- Small rudder under the stern of a swimming robot, swinging 30° each way in water at 1.4 m/s.
- Datum: servo output axis at the end of the case; x aft, z down, away from the servo, in mm.
- Driven by a servo arm: 7 mm hub, arm 4 wide out to x 15, between z 3.2 and 5.2; 0.3 N m at most.
- M2 thread in the output shaft, from z 4 back into the servo.
- A fixed fin ends at z 1, from x 24 aft. Ducts end at x 89.
- Out of the water the robot rests on a pod whose aft lower edge is at x -82, z 51. The flap must stay off the ground until the stern has dropped 15°.
- Another rudder does most of the steering.
- Needed: 5 a year.

Ground clearance sets the depth. With the stern 15° down, the ground is at z 13 below x 60, so I let the blade reach z 10 there and bring it back to 7 at its end, x 73. A knock on the ground would bend the servo's output shaft, and with the flap swung aside it would reach the gears too.

The blade starts at z 2.4, 1.4 mm clear of the fin. Over the servo arm it reaches z 6.8, which leaves a 1.6 mm roof above the arm's pocket. The arm fits there with 0.2 mm a side and carries the torque: 0.3 N m at 13 mm is 23 N, little for PA12.

The screw head sits on a stub 4.4 mm across that ends at z 14. From there an M2 x 14 reaches 4 mm into the shaft. Powder printing, with the flap lying flat, suits five a year.

The model, in FreeCAD:

```python
"""Lower flap. A shallow blade that sweeps under the fin

Modelled upside down: z grows away from the servo, so UP in the code is down on the robot.
"""

import math

import FreeCAD as App
import Part
from FreeCAD import Vector

LENGTH = 420
PUSH_FIT = 0.2            # a side, between the servo arm and its pocket; the screw then holds the two
M2_CLEAR = 2.4
M2_HEAD_ROOM = 4.4
HORN_D, HORN_LENGTH, HORN_TIP_D, HORN_Z = 7, 13, 4, (1, 3.2, 5.2)
RUDDER_X = 331
FLAP_ROOT = 3
LOWER_SCREW_SEAT = 14
RUDDER_CHORD = LENGTH - RUDDER_X
RUDDER_FOIL = [(-8.5, 0), (-7.5, 2.4), (-4, 4.4), (2, 5.2), (14, 5.1), (40, 3.9), (RUDDER_CHORD, 1.2)]
LOWER_EDGE = [(20, 6.8), (40, 8.8), (60, 10), (73, 7)]  # a shallow blade under the fin
LOWER_ROOT = 2.4
UP = Vector(0, 0, 1)


def spline(points):
    curve = Part.BSplineCurve()
    curve.interpolate(points)
    return curve.toShape()


def foil(points):
    """A symmetric section with a round nose and a blunt trailing edge."""
    points = [Vector(x, -y, 0) for x, y in points[:0:-1]] + [Vector(x, y, 0) for x, y in points]
    return Part.Face(Part.Wire([spline(points), Part.makeLine(points[-1], points[0])]))


def horn_outline(play=0):
    r = HORN_D / 2 + play
    tip = HORN_TIP_D / 2 + play
    x = math.sqrt(r**2 - tip**2)  # where the arm meets the hub
    hub = Part.Arc(Vector(x, tip, 0), Vector(-r, 0, 0), Vector(x, -tip, 0))
    end = Part.Arc(Vector(HORN_LENGTH, -tip, 0), Vector(HORN_LENGTH + tip, 0, 0), Vector(HORN_LENGTH, tip, 0))
    return Part.Face(Part.Wire([
        hub.toShape(),
        Part.makeLine(Vector(x, -tip, 0), Vector(HORN_LENGTH, -tip, 0)),
        end.toShape(),
        Part.makeLine(Vector(HORN_LENGTH, tip, 0), Vector(x, tip, 0)),
    ]))


def horn_seat(part, screw_seat):
    """The pocket that the horn drives, and the hole for its screw."""
    pocket = horn_outline(PUSH_FIT).extrude(UP * HORN_Z[2])
    hole = Part.makeCylinder(M2_CLEAR / 2, screw_seat - FLAP_ROOT, Vector(0, 0, FLAP_ROOT))
    return part.cut(pocket).cut(hole)


nose, end = RUDDER_FOIL[0][0] - 1, LOWER_EDGE[-1][0]
flap = foil(RUDDER_FOIL).extrude(UP * 20)

edge = [Vector(x, 0, z) for x, z in LOWER_EDGE]
outline = Part.makePolygon([
    edge[0],
    Vector(nose, 0, LOWER_EDGE[0][1]),
    Vector(nose, 0, LOWER_ROOT),
    Vector(end, 0, LOWER_ROOT),
    edge[-1],
])
profile = Part.Face(Part.Wire([spline(edge)] + outline.Edges))
blade = profile.extrude(Vector(0, 10, 0)).fuse(profile.extrude(Vector(0, -10, 0)))
flap = flap.common(blade).removeSplitter()

boss = Part.makeCylinder(M2_HEAD_ROOM / 2, LOWER_SCREW_SEAT - HORN_Z[2], Vector(0, 0, HORN_Z[2]))
flap = flap.fuse(boss).removeSplitter()
flap = horn_seat(flap, LOWER_SCREW_SEAT)

result = flap
Part.show(result)
```
